Forty robot arms a year need an end piece that tools bolt onto. Measured from the seat on the last wrist, the tool face must lie at 37.2 mm and follow ISO 9409-1-50-4-M6: 63 across, a 31.5 recess, four M6 on a 50 circle and a 6 mm pin. The wrist offers a spigot 75.9 across and 12 long, with six radial M4 threads 6 mm from the seat and a 6 mm radial dowel. Countersunk screws go in from outside, under a rubber band that needs a seat 85 across and 12 wide in a link 88 across. An M8 × 1 sensor socket, 9 mm long, goes in the side, and its leads arrive through the wrist's centre. Tools weigh up to 10 kg, and a sudden stop can twist the joint with 62 N m. Indoor use, with tools changed often.

Both ends are round and must share one axis, so the piece is turned from 6061-T6 bar, with the holes drilled in a jig. 

The wrist end is a socket bored 76 that slips over the spigot. Its six countersunk holes lie in the 85 mm band seat, and a milled slot fits the dowel, which sets the angle and takes the twist.

Behind the socket a 68 mm hollow runs to 24 mm deep, where the leads turn toward the side. The M8 socket sits at 18.5, so its hole starts 2.5 mm behind the band and opens into this hollow through a 10 mm wall.

That leaves 13.2 mm of metal at the tool face, a little over two diameters of thread for the M6 screws, and 7.2 under the 6 mm deep recess. The face stays 63 across for 6.5 mm before the body widens toward 88. The pin's hole is reamed 7 deep, so the pin can be pressed in for good.

The model, in CadQuery:

```python
"""Tool flange."""

import math
import cadquery as cq

CLEAR = {3: 3.4, 4: 4.5, 5: 5.5, 6: 6.6, 8: 9, 10: 11}
LEAD = 0.5  # lead-in chamfer of bores and spigots
FLANGE_REACH = 92.2
GAP, COLLAR = 1, 2  # between a housing's mouth and the next link: running gap, output flange's collar
STEP = GAP + COLLAR
BAND_T = 1.5
KEY_PIN, KEY_PLAY = (6, 12), 0.02  # a spigot's radial dowel, which clocks it and bears torque in a slot of the socket

AXIS = 52  # mouth to the branch's axis
# The mouth of a link, which takes a spigot and a ring of countersunk screws under a rubber band.
OD, BORE, DEPTH, SCREWS, M = 88, 76, 12, 6, 4

FLANGE_L = FLANGE_REACH - AXIS - STEP
FLANGE_D, FLANGE_PCD, FLANGE_RECESS, FLANGE_BOSS = 63, 50, 31.5, 6.5  # ISO 9409-1-50-4-M6
FLANGE_ROOM, FLANGE_SOCKET = (68, 24), 18.5
PROUD = 0.5  # radial drills start this far outside the wall


def radial(d, angle, z):
    """A workplane facing outwards at diameter d."""
    x, y = math.cos(math.radians(angle)), math.sin(math.radians(angle))
    return cq.Workplane(cq.Plane(origin=(d / 2 * x, d / 2 * y, z), xDir=(-y, x, 0), normal=(x, y, 0)))


face = -FLANGE_L
room, deep = FLANGE_ROOM
seat = OD / 2 - BAND_T

# Half section (radius, z)
profile = [
    (0, face + 6),
    (FLANGE_RECESS / 2, face + 6),
    (FLANGE_RECESS / 2, face + LEAD),
    (FLANGE_RECESS / 2 + LEAD, face),
    (FLANGE_D / 2 - LEAD, face),
    (FLANGE_D / 2, face + LEAD),
    (FLANGE_D / 2, face + FLANGE_BOSS),
    (OD / 2 - 4, face + FLANGE_BOSS),
    (OD / 2, face + FLANGE_BOSS + 4),
    # the socket's wall from the foot of its band, round the mouth, to the end of its bore
    (OD / 2, -DEPTH),
    (seat, -DEPTH),
    (seat, 0),
    (BORE / 2 + LEAD, 0),
    (BORE / 2, -LEAD),
    (BORE / 2, -DEPTH - 1),
    (room / 2, -DEPTH - 1),
    (room / 2, -deep),
    (0, -deep),
]
piece = cq.Workplane("XZ").polyline(profile).close().revolve(360, (0, 0, 0), (0, 1, 0))

# Tool screws, threads at their major diameter
thick = FLANGE_L - deep
piece = piece.cut(
    cq.Workplane("XY", origin=(0, 0, face))
    .polarArray(FLANGE_PCD / 2, 45, 360, 4)
    .circle(6 / 2)
    .extrude(thick)
)

# Reamed dowel hole with its drill point
piece = piece.cut(
    cq.Workplane("XZ", origin=(-FLANGE_PCD / 2, 0, face))
    .polyline([(0, 0), (3, 0), (3, 7), (0, 7 + 0.6 * 3)])
    .close()
    .revolve(360, (0, 0, 0), (0, 1, 0))
)

# Countersunk screws of the socket
sink = 2.24 * M + 0.6
for k in range(SCREWS):
    piece = piece.copyWorkplane(
        radial(2 * (seat + PROUD), 360 * (k + 0.5) / SCREWS, -DEPTH / 2)
    ).cskHole(CLEAR[M], sink + 2 * PROUD, 90, depth=(OD - BORE) / 2 + PROUD)

# Threaded hole for the connector
piece = piece.copyWorkplane(radial(OD + 2 * PROUD, 60, -FLANGE_SOCKET)).hole(8, 11 + PROUD)

# Key slot
key_width, key_depth = KEY_PIN[0] + KEY_PLAY, (DEPTH + KEY_PIN[0]) / 2 + 0.5
result = piece.cut(
    cq.Workplane("XY")
    .box((OD - BORE) / 2 + 1, key_width, key_depth)
    .translate(((OD + BORE) / 4, 0, -key_depth / 2))
)
```
